On a welding robot's elbow, this part carries a wire feeder of about 8 kg, which swings with the arm and loads it with up to 2 g in any direction. The datum is the middle of four M8 threads, 98 mm apart along the arm and 72 mm across, in two flat pads on the elbow's top, each about 31 mm along the arm and 103 mm across. The feeder's floor is an upturned tray 164 mm wide inside, its underside 46.5 mm above the datum, held by M6 screws through both sides at 101 mm behind and 53 mm ahead, 26 mm up; a 93 × 7 mm slot in each side of the tray at that height, its middle 37 mm behind, is to go on through the bracket; on the right side an arm for the welding hoses takes two more M6 screws 151 and 127 mm behind at the same height, a cross lip will be fitted to the front end, and 300 are built a year.

The feeder's tray opens downward, so the natural partner is a channel that opens upward. The bracket is a U, 163 mm wide outside, and the tray's skirts go over it and are screwed through the sides. At 164 mm it would be exactly as wide as the tray is inside, and paint and the tolerance of the folds would leave no room to slide the tray on. The 0.5 mm on each side gives that room, and the screws draw the thin skirts in. Inside, the sides stand 163 − 2 × 4 = 155 mm apart, so the cross lip's designer is asked to make it 1 mm shorter to suit.

It is folded from 4 mm mild steel with two bends. The feeder's side force is 8 × 9.81 × 2 = 157 N. With the channel 245 mm long, the stresses stay far below yield; stiffness matters more than strength here.

The sides are 38 mm high, which leaves 8.5 mm below the tray's floor, so the tray rests on its screws and not on a cut edge. The floor has four 9 mm holes for the M8 screws, and the channel runs 164 mm back from the datum to reach the hose arm's screws. A 93 × 7 mm slot runs along each side.

CAD program (FreeCAD, mm):

```python
"""Feeder bracket. The brief's datum lies at (119, 0, 252); x runs forward along the arm, y to the left and z up."""

import FreeCAD as App
import Part
from FreeCAD import Vector

CLEAR = {3: 3.4, 4: 4.5, 5: 5.5, 6: 6.6, 8: 9, 10: 11, 12: 13.5, 16: 18}


def both(v):
    return -v, v


def rounded_block(y, z0, z1, x0, x1, r):
    """A block from -y to y, with its two lower edges along x rounded."""
    block = Part.makeBox(x1 - x0, 2 * y, z1 - z0, Vector(x0, -y, z0))
    edges = [e for e in block.Edges if abs(e.CenterOfMass.z - z0) < 1e-4 and e.BoundBox.XLength > 1]
    return block.makeFillet(r, edges)


def slot(x, z, length, width, y):
    """An upright slot face at y; its length is between the centres of its ends."""
    a, b, r = x - length / 2, x + length / 2, width / 2
    return Part.Face(Part.Wire([
        Part.LineSegment(Vector(a, y, z - r), Vector(b, y, z - r)).toShape(),
        Part.Arc(Vector(b, y, z - r), Vector(b + r, y, z), Vector(b, y, z + r)).toShape(),
        Part.LineSegment(Vector(b, y, z + r), Vector(a, y, z + r)).toShape(),
        Part.Arc(Vector(a, y, z + r), Vector(a - r, y, z), Vector(a, y, z - r)).toShape(),
    ]))


FEEDER_PAD_X, FEEDER_PAD_Y, FEEDER_Z = (70, 168), 36, 252
FEEDER_Y = 88
SHEET_T, BRACKET_T = 1.5, 4
TRAY_Y = 83.5
BRACKET_X, BRACKET_TOP = (-45, 200), 290
SIDE_SCREWS_X, SIDE_SCREWS_Z = (18, 172), 278
BRACKET_Y = TRAY_Y - SHEET_T - 0.5  # room on each side for paint and the folds' tolerance, so that the tray slides on


def side_hole(x, side, z):
    """A cutter for an M6 clearance hole through one side: -1 is right, 1 is left."""
    return Part.makeCylinder(CLEAR[6] / 2, BRACKET_T + 2, Vector(x, side * (BRACKET_Y + 1), z), Vector(0, -side, 0))


# pad screws
BRACKET_HOLES = [
    Part.makeCylinder(CLEAR[8] / 2, BRACKET_T + 2, Vector(x, y, FEEDER_Z - 1))
    for x in FEEDER_PAD_X for y in both(FEEDER_PAD_Y)
]
# side screws
BRACKET_SIDE_HOLES = [side_hole(x, s, SIDE_SCREWS_Z) for s in both(1) for x in SIDE_SCREWS_X]
ARM_SCREWS = [(-32, SIDE_SCREWS_Z), (-8, SIDE_SCREWS_Z)]
# bundle arm screws
BRACKET_ARM_HOLES = [side_hole(x, -1, z) for x, z in ARM_SCREWS]
RAIL_SLOT = slot(82, SIDE_SCREWS_Z, 86, 7, -FEEDER_Y)  # through both sides of tray and bracket

# sheet bent with inner radius BRACKET_T
x0, x1 = BRACKET_X
outside = rounded_block(BRACKET_Y, FEEDER_Z, BRACKET_TOP, x0, x1, 2 * BRACKET_T)
inside = rounded_block(BRACKET_Y - BRACKET_T, FEEDER_Z + BRACKET_T, BRACKET_TOP + 1, x0 - 1, x1 + 1, BRACKET_T)
bracket = outside.cut(inside)
bracket = bracket.cut(RAIL_SLOT.extrude(Vector(0, 2 * FEEDER_Y, 0)))
bracket = bracket.cut(BRACKET_HOLES + BRACKET_SIDE_HOLES + BRACKET_ARM_HOLES)

result = bracket
Part.show(result)
```
